This moving contact always stays on a first tongue. Swinging forward, it must reach a second before it leaves a third. It carries 30 A.

Datum: the pivot, a 3.2 mm post; y rearward, z up. The contact leans 15° rearward when closed and 20° forward when open. All tongues are 3.2 mm wide across the housing and 2 mm thick.
- First: level at z = 8, from y = -7.4 to 5.5.
- Second: level at z = 27.5, from its tip at y = -3.2 forward.
- Third: from its tip at (3.2, 29.2) rearward, falling at 12°.

Along the contact's own centreline, a plastic lever has two side beds 2.8 mm apart and 4.3 mm wide, centred 3.5 mm to the rear and ending 37.7 mm from the pivot. Barbs 1.2 mm wide hold at 33.7 mm.

Earthed screws lie below the pivot, reached through a seam on one side. Keep live metal away from it. 440,000 a year.

Two parallel cheeks pinch every tongue from both sides, so the contact forces cancel. They stand 2.8 mm apart, 0.4 mm less than the tongues, and join only in a short fold at the front edge.

Each cheek ends in two fingers, 11.3 mm across in all, parted by a 0.7 mm slit so that each grips by itself. The front ones touch the second tongue at about 15° of swing, and the rear ones leave the third at about 20°.

Beryllium copper, 0.7 mm thick, serves as spring and conductor. Beside the slit's root 2 × 0.7 × 5.3 = 7.4 mm² remain, or 4.1 A/mm².

Only the cheek away from the seam reaches down to the post, with a 3.5 mm hole; the other stops 6 mm above the pivot. Above the fingers, two tangs with 1.5 x 2.4 mm eyes enter the lever's beds and catch its barbs.

Both cheeks are blanked side by side, folded once and tinned.

CAD program (OpenSCAD, mm):

```openscad
/*
Disconnect blade. Two cheeks of spring-temper strip on one fold pinch the wider tongues.
Each ends in two fingers: the front one is on the second tongue before the rear one leaves the third.
The origin is the pivot. The contact is drawn upright, between closed and open: y rearward, z along the cheeks, the seam at +x.
*/

$fn = 96;

BLADE_T = 0.7;
BLADE_GAP = 2.8;
SHANK = [-3.5, 2.9];
FOLD = [15.5, 21];
FOLD_AT = -3.7;
FINGERS = [-4.5, 6.8];
FINGER_TOP = 30.5;
SLIT_Y = -1.1;
SLIT_W = 0.7;
SLIT_L = 8;
TANG = [1.5, 5.6];
TANG_TOP = 37.5;
TANG_CHAMFER = 0.3;
EYE = [1.5, 2.4];
EYE_R = 32.6;
PIVOT_HOLE = 3.5;
eps = 0.01;

// Only the cheek away from the seam reaches down to the pivot, which keeps live metal away from the earthed screws.
module blade_cheek(pivoted) {
    front = SHANK[0];
    rear = SHANK[1];
    difference() {
        union() {
            polygon([
                [rear, 6], [rear, 20], [rear - 0.4, 22], [rear - 0.4, 24],
                [4.2, 27.5], [FINGERS[1], 28.3], [FINGERS[1], FINGER_TOP],
                [TANG[1], FINGER_TOP],
                [TANG[1], TANG_TOP - TANG_CHAMFER], [TANG[1] - TANG_CHAMFER, TANG_TOP],
                [TANG[0] + TANG_CHAMFER, TANG_TOP], [TANG[0], TANG_TOP - TANG_CHAMFER],
                [TANG[0], FINGER_TOP],
                [FINGERS[0], FINGER_TOP], [FINGERS[0], 26.5], [front, 23],
                [front, FOLD[1]], [FOLD_AT, FOLD[1]], [FOLD_AT, FOLD[0]], [front, FOLD[0]],
                [front, 10], [-rear, 6]
            ]);
            if (pivoted) {
                translate([-rear, 0]) square([2 * rear, 6]);
                circle(rear);
            }
        }
        if (pivoted)
            circle(d = PIVOT_HOLE);
        translate([(TANG[0] + TANG[1]) / 2, EYE_R])
            square(EYE, center = true);
        translate([SLIT_Y, FINGER_TOP])
            hull()
                for (s = [-1, 1])
                    translate([0, s * (SLIT_L - SLIT_W / 2)])
                        circle(d = SLIT_W);
    }
}

// Half ring, with short legs that run into the cheeks.
module fold_profile() {
    inner = BLADE_GAP / 2;
    outer = inner + BLADE_T;
    difference() {
        union() {
            circle(outer);
            translate([-outer, 0]) square([2 * outer, eps]);
        }
        circle(inner);
        translate([-inner, 0]) square([2 * inner, outer]);
        translate([-outer - eps, eps]) square([2 * (outer + eps), outer]);
    }
}

union() {
    for (cheek = [[BLADE_GAP / 2, false], [-BLADE_GAP / 2 - BLADE_T, true]])
        translate([cheek[0], 0, 0])
            rotate([90, 0, 90])
                linear_extrude(BLADE_T)
                    blade_cheek(cheek[1]);
    translate([0, FOLD_AT, FOLD[0]])
        linear_extrude(FOLD[1] - FOLD[0])
            fold_profile();
}
```
